Between the hood frame of a robot's battery box and the flat aluminium base it stands on, something has to keep out dust and water jets to IP65. The frame has a rebate for it, 8 mm wide and 2.7 mm deep, running round a window of 166 × 336 mm with 5 mm inner corners. The frame itself lands on the base, and only two hooks at one end and two hand-tightened thumb screws at the other press it down. The hood comes off now and then for service. -20 to +45 °C, 300 boxes a year.

Hand-tightened screws cannot press hard, so the seal must be soft. I choose closed-cell EPDM foam, 4 mm thick; open cells would let water through. When the frame lands on the base it is squeezed to the rebate's 2.7 mm, by about a third, and the frame sets that squeeze however hard the screws are turned. At the hooks, which leave the frame 0.3 mm of play, it is still a quarter.

The ring is 8 mm wide and about 1,020 mm round, so its area is some 8,200 mm². I take a soft grade, which needs at most 35 kPa for a squeeze of a quarter, and reckon with 50 kPa at a third: the whole seal then pushes back with up to 410 N, or about 100 N at each of the four fixings. An M5 thumb screw turned by hand to 0.5 N m pulls with about 500 N, so it closes the seal. A solid rubber cord would ask for much more and could bow the frame between them.

It is laser-cut from sheet as one closed ring, 182 × 352 mm outside, so there is no joint to leak. The rebate opens downward, so the ring is glued into it and stays there when the hood is lifted off or pushed under its hooks. For 300 a year no cutting die is needed.

CAD program (OpenSCAD, mm):

```openscad
// Box gasket.

$fn = 96;

BASE_W = 194;
BASE_L = 374;
FRAME_W = 14;
FRAME_REAR = 24;
FRAME_CORNER = 5;
GASKET_W = 8;
GASKET_T = 4;

eps = 0.01;

module frame_window(wider = 0) {
    translate([0, (FRAME_W - FRAME_REAR) / 2])
        offset(r = FRAME_CORNER + wider)
            square([BASE_W - 2 * FRAME_W - 2 * FRAME_CORNER,
                    BASE_L - FRAME_W - FRAME_REAR - 2 * FRAME_CORNER], center = true);
}

module gasket() {
    difference() {
        linear_extrude(GASKET_T)
            frame_window(GASKET_W);
        translate([0, 0, -eps])
            linear_extrude(GASKET_T + 2 * eps)
                frame_window();
    }
}

gasket();
```
